On our hospital cart, M6 bolts go straight down through thin round steel tubes, 32 mm in diameter with a 1.5 mm wall, and clamp a 4 mm plate to their undersides. Without help, the tube flattens when the bolt is tightened. I need the small part that stops this.

It sits on the bolt's axis, across the tube's full diameter. The bolt's cap head is 10 mm across and bears on the top; the plate bears on the bottom. Tightening gives up to 6 kN. The tube can be drilled to suit, but take out as little of it as you can. The frame is steel, welded and then painted. Four to a cart, 600 a year.

The bolt's 6 kN has to go from head to plate without passing through the tube's thin walls. A piece of 10 × 1.5 mm steel tube does it. Its ring of metal is π/4 × (10² − 7²) = 40 mm², so the stress is 150 N/mm², below S235's yield of 235.

The 7 mm bore clears an M6 bolt. The 10 mm outside matches the bolt's head, so the whole ring is loaded and the hole in the frame tube is no larger than it must be.

It is sawn 32 mm long, equal to the tube's diameter, so its ends lie level with the top and bottom of the tube. Being steel, it is welded into the frame tube, all round at both ends, which closes the joint against wash water. The beads are ground flush with the sleeve's ends, as otherwise the plate and the bolt's head would stand on them and not on the sleeve. It is then painted with the frame.

CAD program (build123d, mm):

```python
"""Crossbar sleeve. Keeps a bolt of the cart plate from crushing its tube."""

from build123d import *

TUBE_D = 32
TUBE_R = TUBE_D / 2
CRUSH_D, CRUSH_WALL = 10, 1.5  # sleeves in the crossbars
CUT = Mode.SUBTRACT


def rounds(d, z0, z1, points=((0, 0),), plane=Plane.XY, mode=Mode.ADD):
    """Cylinders on the part in hand, from z0 to z1 above the points of a plane."""
    add([Solid.make_cylinder(d / 2, z1 - z0, Plane(plane.from_local_coords((x, y, z0)), plane.x_dir, plane.z_dir)) for x, y in points], mode=mode)


def holes(d, points=((0, 0),), plane=Plane.XY, z0=-40, z1=40):
    rounds(d, z0, z1, points, plane, CUT)


with BuildPart() as sleeve:
    rounds(CRUSH_D, -TUBE_R, TUBE_R)
    holes(CRUSH_D - 2 * CRUSH_WALL)

result = sleeve.part
```
